Over the right battery bay of a combat robot goes a cover that comes off between bouts with few screws, three made a year. Measure x outboard from the robot's middle, y forward from the wheel axis, and height from the cover's underside.
The bay is open from x 96 to 132 and y 20 to 125. Outboard of it are M3 threads at x 138, y 57 and 121, and a fixed 3.9 mm peg, 6 mm high, at x 138, y 27.5. Inboard stands an upright from x 88 to 96, whose lower edge is 4.6 mm up at y 118 and rises forward. Front armour starts at y 128. In a 30 g landing upside down, the 180 g pack pushes up with 53 N through foam. Every gram counts.

Two screws on the outer side cannot hold the inner edge down, so a tongue does it. It reaches 3.5 mm under the upright, between y 118 and 127, where a 4 mm sheet still has 0.6 mm of air above it.

To get the tongue in, the lid is set down 5 mm outboard and slid inward. The peg therefore runs in a slot with 5 mm of travel, and at its end it locates the lid's tail. Then the two countersunk M3 screws go in.

Polypropylene bends instead of cracking, and needs only laser cutting and drilling. The lid weighs about 47 × 107 × 4 mm × 0.9 g/cm³ = 18 g; aluminium of the same thickness would weigh three times that.

The part in FreeCAD (millimetres):

```python
"""Lid right."""

import FreeCAD as App
import Part
from FreeCAD import Vector

CLEARANCE = {3: 3.4, 4: 4.5, 5: 5.5, 6: 6.6, 8: 9}
COUNTERSINK = {3: 6.8, 4: 9, 5: 11.3}  # for ISO 10642 heads
RAIL_T = 12
GEAR_X = 132
EAR_SCREW_Y = 27.5
LID_X, LID_Y, LID_T = 96.5, (20, 127), 4  # the lid over the pack and its plug
LID_TONGUE, LID_SLIDE = (4, 9), 5  # the tongue slides under the upright
LID_SCREW_Y = (57, 121)  # in the gearbox rail, in the cage's post
WEDGE_RIB_X = GEAR_X + RAIL_T


def outline(*corners):
    """A face through square corners, rounded by their radii."""
    points = [Vector(x, y, 0) for x, y, _ in corners]
    arcs = []
    for i, (_, _, radius) in enumerate(corners):
        corner = points[i]
        back = (points[i - 1] - corner).normalize()
        ahead = (points[(i + 1) % len(points)] - corner).normalize()
        inward = back + ahead
        middle = corner + inward * (radius * (1 - 0.5 ** 0.5))
        arcs.append((corner + back * radius, middle, corner + ahead * radius))
    edges = []
    for i, arc in enumerate(arcs):
        edges.append(Part.LineSegment(arcs[i - 1][2], arc[0]).toShape())
        edges.append(Part.Arc(*arc).toShape())
    return Part.Face(Part.Wire(edges))


def slot(x, y, length, width):
    """A face of a slot along x, its length from centre to centre."""
    x1, x2, r = x - length / 2, x + length / 2, width / 2
    return Part.Face(Part.Wire([
        Part.LineSegment(Vector(x1, y - r, 0), Vector(x2, y - r, 0)).toShape(),
        Part.Arc(Vector(x2, y - r, 0), Vector(x2 + r, y, 0), Vector(x2, y + r, 0)).toShape(),
        Part.LineSegment(Vector(x2, y + r, 0), Vector(x1, y + r, 0)).toShape(),
        Part.Arc(Vector(x1, y + r, 0), Vector(x1 - r, y, 0), Vector(x1, y - r, 0)).toShape(),
    ]))


RAIL_MID_X = GEAR_X + RAIL_T / 2

(rear, front), tip, heel = LID_Y, LID_X - LID_TONGUE[0], LID_Y[1] - LID_TONGUE[1]
corners = [(LID_X, rear, 4), (WEDGE_RIB_X, rear, 6), (WEDGE_RIB_X, front, 3), (tip, front, 1), (tip, heel, 1), (LID_X, heel, 1)]

lid = outline(*corners).extrude(Vector(0, 0, LID_T))
lid = lid.cut(slot(RAIL_MID_X - LID_SLIDE / 2, EAR_SCREW_Y, LID_SLIDE, CLEARANCE[4]).extrude(Vector(0, 0, LID_T)))

down = Vector(0, 0, -1)
for y in LID_SCREW_Y:
    at = Vector(RAIL_MID_X, y, LID_T)
    lid = lid.cut(Part.makeCylinder(CLEARANCE[3] / 2, LID_T, at, down))
    lid = lid.cut(Part.makeCone(COUNTERSINK[3] / 2, 0, COUNTERSINK[3] / 2, at, down))

result = lid
Part.show(result)
```
